Background: the back of a toy astronaut's head, which glows softly, lets the voice out and hides the works. Dimensions are from the centreline, middle plane and soles.

Requirements:
- Match the front half on the middle plane (97.6 wide at most, crown at 130) and sit on a level seam at 64.7. Tongues enter the rebates in the front half's sides, which are 1.5 deep behind a 0.95 lip, at heights 70.7 to 82.3 and 92.7 to about 114.5.
- Hold a speaker 36 across and 5 deep, rim 2 thick, axis at height 90, sounding backward. A 2 mm foam pad behind its magnet rests on a support 8.8 behind the middle plane and should be squeezed by about a third.
- Accept 2.3 mm screws from behind at (±41.8, 86.6), onto ear lugs whose back is at 1.05, and at (±37.4, 104), onto a plate whose back is at 0.6. The lugs, 6.6 wide and 2.1 thick, come in through the side walls on the middle plane and rise outward at 6 degrees.
- Back that plate, which a thumb pushes with 70 N around height 86.
- Withstand a 90 N backward pull at the crown.
- Depth limit 22 behind the middle plane; 100,000 a year.

Polycarbonate gives a tough, translucent skin, and extra diffuser hides the speaker and leads. The part is moulded with a 2 mm wall and drawn to the back, 18 mm deep.

The speaker sits in a ring of 36.4 mm bore. A ledge holds its rim 0.8 mm off the wall. That puts its front at 15.2 and squeezes the pad from 2 to 1.36 mm. The grille is 61 holes of 1.6 mm.

Four cross-shaped posts, 5 mm across, reach the plate at (±16, 73) and (±16, 107). One alone would take the 70 N at 70 / 9.8 = 7 MPa.

Each screw sits in a 5 mm well with a 2 mm floor, tied to the side wall by a web. Pulled at the crown, the part pivots on its lower rim, and the upper two screws share 90 x 64 / 39 = 148 N.

The model, in build123d:

```python
"""Helmet rear."""

import math
from functools import cache
from itertools import accumulate
from build123d import *

HEIGHT = 130
FLANK = [(42.1, 13, 27.6, 13.3), (43.4, 20, 29.2, 21), (45.9, 34, 32.2, 35.5), (47.7, 48, 34.2, 49), (48.8, 62, 35.3, 62.5),
         (48.8, 76, 35.3, 75.5), (47.9, 90, 34.5, 88.5), (45.9, 102, 32.9, 99), (42.4, 111.3, 30.5, 106), (36.8, 118.8, 27, 111.3),
         (29.5, 124.1, 22.5, 114.8), (17.8, 128.3, 14.5, 117.4), (0, HEIGHT, 0, 118.5)]
ARCH = [(10.3, 13, 24.8, 13.3), (9.4, 15.8, 21.5, 19.5), (7.6, 17.8, 15.5, 24.2), (4.3, 19.4, 7.8, 26.3), (0, 20.1, 0, 26.8)]
SEAM = [(0, 49.7), (11, 50), (19.8, 51.5), (24.2, 53.6), (28.6, 57.4), (33, 61.2), (37.4, 63.4), (43, 64.5), (52, 64.8)]
REAR_SEAM = 64.7  # level across the back
FRONT, REAR = -1, 1
DEPTH = {FRONT: 15, REAR: 18}
PAST = 0.6  # each half is widest this far past the parting, which gives its rim draft
WALL = 2
RIB = 1.1
PLAY = 0.1
DRAFT = 1
HELMET_EDGE_R = 0.9
LIP_H, LIP_W = 1.5, 0.95  # half-lap between front and rear
EAR_X, EAR_Z, EAR_TILT = 41.8, 86.6, 6
EAR_LUG_W, EAR_LUG_T = 6.6, 2.1
CHANNEL_BACK = -1.4
GUIDE_T = 2
BACKING, BACKING_W = [(x, z) for x in (-16, 16) for z in (73, 107)], 5  # posts that take a push on the face
CLEAR_D = 2.6
WELL_D = 5
WELL_FLOOR = 2
EAR_SCREWS = [(-EAR_X, EAR_Z), (EAR_X, EAR_Z)]
CROWN_SCREWS = [(-37.4, 104), (37.4, 104)]
SPEAKER_Z = 90
SPEAKER_D = 36
SPEAKER_H = 5
SPEAKER_RIM = 2
SPEAKER_LEDGE = 0.8
GRILLE_D, GRILLE_PITCH, GRILLE_RINGS = 1.6, 3.6, 4
SPEAKER_PAD_T = 2
SQUEEZE = 0.32
BACK_WALL = DEPTH[REAR] - WALL
GUIDE_BACK = CHANNEL_BACK + GUIDE_T
SPEAKER_Y = BACK_WALL - SPEAKER_LEDGE
CUP_FLOOR = SPEAKER_Y - SPEAKER_H - SPEAKER_PAD_T * (1 - SQUEEZE)


def across(y):
    """The sketch plane at depth y: its axes are x and z."""
    return Plane.XZ.offset(-y)


def lean(length, angle=DRAFT):
    return abs(length) * math.tan(math.radians(angle))


def outline(chains, y, inset=0.0, share=0.0):
    """The closed outline through mirrored rows, moved in by inset, then by a share of the way left to the flat."""
    edges = []
    for k, rows in enumerate(chains):
        whole = [*rows, *((-x, z, -fx, fz) for x, z, fx, fz in rows[-2::-1])][::-1 if k else 1]
        points = []
        for x, z, fx, fz in whole:
            way = Vector(fx - x, 0, fz - z)
            points.append(Vector(x, y, z) + way.normalized() * (inset + (way.length - inset) * share))
        run = [0, *accumulate(math.dist(a[:2], b[:2]) for a, b in zip(whole, whole[1:]))]
        edges.append(Edge.make_spline(points, parameters=run))
    ends = [Edge.make_line(a @ 1, b @ 0) for a, b in zip(edges, edges[1:] + edges[:1])]
    return Wire([edge for pair in zip(edges, ends) for edge in pair])


def pillow(chains, side, rim_y, depth, inset):
    """A flat face at that depth, with a quarter ellipse from it to the outline."""
    turns = [math.radians(a) for a in (0, 14, 29, 43, 58, 72, 86)]
    rise = (side * (depth - inset) - rim_y) / math.sin(turns[-1])
    return Solid.make_loft([outline(chains, rim_y + rise * math.sin(t), inset, 1 - math.cos(t)) for t in turns])


@cache
def skin(side, inset=0.0):
    """Head, trunk and legs of one half, or a surface that lies inset under them."""
    return pillow((FLANK, ARCH), side, -side * PAST, DEPTH[side], inset)


def band(inset, y0, y1):
    """The outline at an inset, drawn straight from y0 to y1."""
    return Solid.extrude(Face(outline((FLANK, ARCH), y0, inset)), (0, y1 - y0, 0))


def half_space(side, start=0.0):
    """All that lies on one side of y = start."""
    return Solid.make_box(400, 200, 400, Plane((-200, start + min(side, 0) * 200, -140)))


@cache
def below_seam(side, rise=0.0, draft=DRAFT):
    """All that lies under the helmet's seam, raised by rise."""
    half = SEAM if side == FRONT else [(x, REAR_SEAM) for x in (0, SEAM[-1][0])]
    points = [*((-x, z + rise) for x, z in half[:0:-1]), *((x, z + rise) for x, z in half)]
    with BuildSketch(across(-side * 3)) as profile:
        with BuildLine():
            Spline(points) if side == FRONT else Line(points[0], points[-1])
            Polyline(points[-1], (90, points[-1][1]), (90, -40), (-90, -40), (-90, points[0][1]), points[0])
        make_face()
    return Solid.extrude(profile.sketch.face(), (0, side * 60, -lean(60, draft)))


def post(at, d, y0, y1, draft=0.0):
    """A round post along y, d across at y1 and thicker by its draft toward y0."""
    plane = Plane((at[0], y0, at[1]), x_dir=(0, 0, -1), z_dir=(0, y1 - y0, 0))
    if draft:
        return Solid.make_cone(d / 2 + lean(y1 - y0, draft), d / 2, abs(y1 - y0), plane)
    return Solid.make_cylinder(d / 2, abs(y1 - y0), plane)


def rib(at, w, h, y0, y1, draft=0.5, place=Location()):
    """A block along y, w by h at y1 and thicker by its draft toward y0."""
    more = 2 * lean(y1 - y0, draft)
    ends = [Wire.make_rect(w + m, h + m, across(y)).moved(Pos(at[0], 0, at[1])) for y, m in ((y0, more), (y1, 0))]
    return place * Solid.make_loft(ends, ruled=True)


ON_EAR = {1: Location((EAR_X, 0, EAR_Z), (0, 90 - EAR_TILT, 0)), -1: Location((-EAR_X, 0, EAR_Z), (0, EAR_TILT - 90, 0))}


def rounded_seam(solid, radius, above):
    """Rounds the outer edge along the helmet's seam."""
    seam_face = [f for f in solid.faces() if f.geom_type in (GeomType.EXTRUSION, GeomType.PLANE) and f.normal_at().Z * (-1 if above else 1) > 0.5]
    edges = [e for f in seam_face for e in f.edges() if e.bounding_box().size.Y > 1 or abs(e.center().Y) > 1]
    return solid.fillet(radius, edges)


@cache
def helmet(side):
    """One half of the helmet, bare."""
    with BuildPart() as shell:
        add(rounded_seam((skin(side) - below_seam(side, PLAY)).solid(), HELMET_EDGE_R, True))
        add([skin(side, WALL), half_space(-side)], mode=Mode.SUBTRACT)
    return shell.solid()


def half_lap(side, zones):
    """The rebate of a front half or the tongue of a rear half, within zones (x0, x1, z0, z1)."""
    if side == FRONT:
        ring, more = band(LIP_W, -LIP_H, 1), 0.3
    else:
        ring, more = band(LIP_W + PLAY, PLAY - LIP_H, 0.3) - band(WALL - 0.03, -3, 3), 0
    boxes = [Solid.make_box(x1 - x0 + 2 * more, 8, z1 - z0 + 2 * more, Plane((x0 - more, -4, z0 - more))) for x0, x1, z0, z1 in zones]
    return [piece for box in boxes for piece in (ring & box).solids()]


HELMET_LAP = [(*xs, *zs) for xs in ((-50, -39.5), (39.5, 50)) for zs in ((71, 82), (93, 120))]


def within(form, shapes):
    """Bosses and ribs, cut off in the middle of the wall that they stand on."""
    return [piece for shape in shapes for piece in (shape & form).solids()]


def screw_wells(places, y0):
    """The rear halves' sunk screw seats: their tubes, their bores from outside, and the screws' holes."""
    tubes = [post(at, WELL_D + 2.8, 24, y0, 0.5) for at in places]
    bores = [post(at, WELL_D, 24, y0 + WELL_FLOOR, 0.5) for at in places]
    return tubes, bores, [post(at, CLEAR_D, y0 - 1, y0 + 3) for at in places]


def side_webs(places, width, y0, y1):
    """Webs that tie bosses to the side wall."""
    return [rib((x + math.copysign(5.5, x), z), 5, width, y0, y1) for x, z in places]


def ear_notches():
    """Where the ears' lugs pass between the front and rear halves."""
    return [place * Solid.make_box(EAR_LUG_W + 0.6, EAR_LUG_T + 0.4, 6, Plane((-EAR_LUG_W / 2 - 0.3, -EAR_LUG_T / 2 - 0.2, 3.2))) for place in ON_EAR.values()]


@cache
def make_helmet_rear():
    tubes, bores, holes = (a + b for a, b in zip(screw_wells(EAR_SCREWS, EAR_LUG_T / 2), screw_wells(CROWN_SCREWS, GUIDE_BACK)))
    centre, web_end = (0, SPEAKER_Z), EAR_LUG_T / 2 + 2 * PLAY
    with BuildPart() as half:
        add(helmet(REAR))
        add(half_lap(REAR, HELMET_LAP))
        add(within(skin(REAR, WALL / 2), tubes + side_webs(EAR_SCREWS, 4.4, 20, web_end) + side_webs(CROWN_SCREWS, RIB + 0.1, 20, web_end)))
        add(bores + holes + ear_notches(), mode=Mode.SUBTRACT)
        for at in BACKING:
            add([rib(at, w, h, BACK_WALL + 0.5, GUIDE_BACK) for w, h in ((BACKING_W, RIB), (RIB, BACKING_W))])
        # the speaker's ring seat, with its lead-in
        add(post(centre, SPEAKER_D + 0.4 + 2 * RIB, BACK_WALL + 0.5, SPEAKER_Y - SPEAKER_RIM, 0.5))
        add([post(centre, SPEAKER_D + 0.4, CUP_FLOOR, SPEAKER_Y), post(centre, SPEAKER_D - 2, CUP_FLOOR, BACK_WALL)], mode=Mode.SUBTRACT)
        add(post(centre, SPEAKER_D + 0.2, SPEAKER_Y - SPEAKER_RIM - 0.1, SPEAKER_Y - SPEAKER_RIM + 0.6, 45), mode=Mode.SUBTRACT)
        with BuildSketch(across(DEPTH[REAR] + 1)):  # grille
            with Locations(centre):
                Circle(GRILLE_D / 2)
                for ring in range(1, GRILLE_RINGS + 1):
                    with PolarLocations(ring * GRILLE_PITCH, 6 * ring):
                        Circle(GRILLE_D / 2)
        extrude(amount=WALL + 1.5, mode=Mode.SUBTRACT)
    return half.solid()


result = make_helmet_rear()
```
